Under a survey drone a payload hangs on four rubber dampers by four posts. On each side one rail joins the tops of two posts, and we need that rail.

From the rail's middle, the posts stand at ±56 mm. Each is 6 mm thick, with an M3 thread in its top end. Round each post, directly under the rail, lies the damper's rubber crown, 11 mm across, which the rail must press down. The payload weighs 2.7 kg and can pull at 3 g, so about 20 N passes through each post's screw into the rail and on into the crown.

One of the two rails also carries an antenna mast on a bracket below it, held by two M3 screws at 27 and 39 mm from the middle. Mast and bracket weigh under 0.1 kg and stand 41 mm to the side. Outdoors; 8,000 rails a year.

The rail works as a long washer that also keeps two posts upright. I cut it by laser from 3 mm 6061-T6 sheet, 9 mm wide and 121 mm long with round ends, then tumble and anodise it. A flat outline needs no tool.

At each end a 3.4 mm hole takes the post's M3 screw. The 9 mm width covers most of the 11 mm crown, so the 20 N from the post presses on rubber on all sides of the hole.

Two more 3.4 mm holes at 27 and 39 mm take the mast's bracket. Both rails have them, though only one uses them, so there is a single part to stock. At 3 g the mast twists the rail with about 3 N x 41 mm = 0.12 N m. In a section of 9 x 3 mm that gives roughly 6 MPa, so the mast doesn't govern the thickness.

The part in build123d (millimetres):

```python
"""Damper rail."""

import math
from build123d import *

SIDES = (1, -1)


def pairs(*points):
    """Each point and its twin across the centre line."""
    return [(side * p[0], *p[1:]) for p in points for side in SIDES]


DRAFT = 1.0
CLEAR = 3.4
COUPLING_Y, DAMPER_X, DAMPER_SPAN = -135, 56, 112
DAMPERS = pairs((DAMPER_X, -DAMPER_SPAN / 2), (DAMPER_X, DAMPER_SPAN / 2))  # from the middle between the four posts
RAIL_T = 3
MAST_SCREWS = [(DAMPER_X, -108), (DAMPER_X, -96)]  # from the drone's origin, where that middle lies at y = COUPLING_Y


def slope(length, angle=DRAFT):
    return length * math.tan(math.radians(angle))


def anticlockwise(points):
    area = sum(a[0] * b[1] - b[0] * a[1] for a, b in zip(points, [*points[1:], points[0]]))
    return list(points) if area > 0 else list(points)[::-1]


def outline(points, on=Plane.XY, r=0):
    """A polygon with round corners; a point's third number is its own radius."""
    points = anticlockwise(points)
    corners = []
    for before, here, after in zip([points[-1], *points], points, [*points[1:], points[0]]):
        at, radius = Vector(here[:2]), here[2] if len(here) > 2 else r
        back, on_to = (Vector(before[:2]) - at).normalized(), (Vector(after[:2]) - at).normalized()
        half = math.radians(back.get_angle(on_to)) / 2
        run = radius / math.tan(half)
        corners.append([at + back * run, at + (back + on_to).normalized() * (radius / math.sin(half) - radius), at + on_to * run] if radius else [at])
    edges = []
    for corner, following in zip(corners, [*corners[1:], corners[0]]):
        if len(corner) > 1:
            edges.append(Edge.make_three_point_arc(*corner))
        if (following[0] - corner[-1]).length > 1e-6:
            edges.append(Edge.make_line(corner[-1], following[0]))
    return on.location * Face(Wire(edges))


def corners_of(width, height, at=(0, 0)):
    return [(at[0] + u * width / 2, at[1] + v * height / 2) for u, v in ((-1, -1), (1, -1), (1, 1), (-1, 1))]


def oblong(width, height, r=0, at=(0, 0), on=Plane.XY):
    return outline(corners_of(width, height, at), on, r)


def stadium(width, height, at=(0, 0), on=Plane.XY):
    return oblong(width, height, min(width, height) / 2, at, on)


def pad(sketches, depth, draft=0, mode=Mode.ADD):
    """Extrudes sketches along their normal, or against it if the depth is negative; draft narrows them."""
    sketches = [sketches] if isinstance(sketches, Face) else list(sketches)
    return extrude([s if depth > 0 else -s for s in sketches], amount=abs(depth), taper=draft, mode=mode)


def posts(points, on, d, depth, draft=0, mode=Mode.ADD):
    """Round posts that have the diameter d on the plane; draft widens them from there."""
    way, far = on.z_dir * math.copysign(1, depth), d / 2 + slope(abs(depth), draft)
    seats = [Plane(on.from_local_coords(tuple(p[:2])), x_dir=on.x_dir, z_dir=way) for p in points]
    add([Solid.make_cone(d / 2, far, abs(depth), s) if draft else Solid.make_cylinder(d / 2, abs(depth), s) for s in seats], mode=mode)


def holes(points, on, d, depth, draft=0):
    """Round holes that have the diameter d on the plane; draft narrows them from there."""
    posts(points, on, d, depth, -draft, Mode.SUBTRACT)


with BuildPart() as rail:
    pad(stadium(9, DAMPER_SPAN + 9), RAIL_T)
    holes([(0, y) for _, y in DAMPERS[::2]] + [(0, y - COUPLING_Y) for _, y in MAST_SCREWS], Plane.XY, CLEAR, RAIL_T)

result = rail.part
```
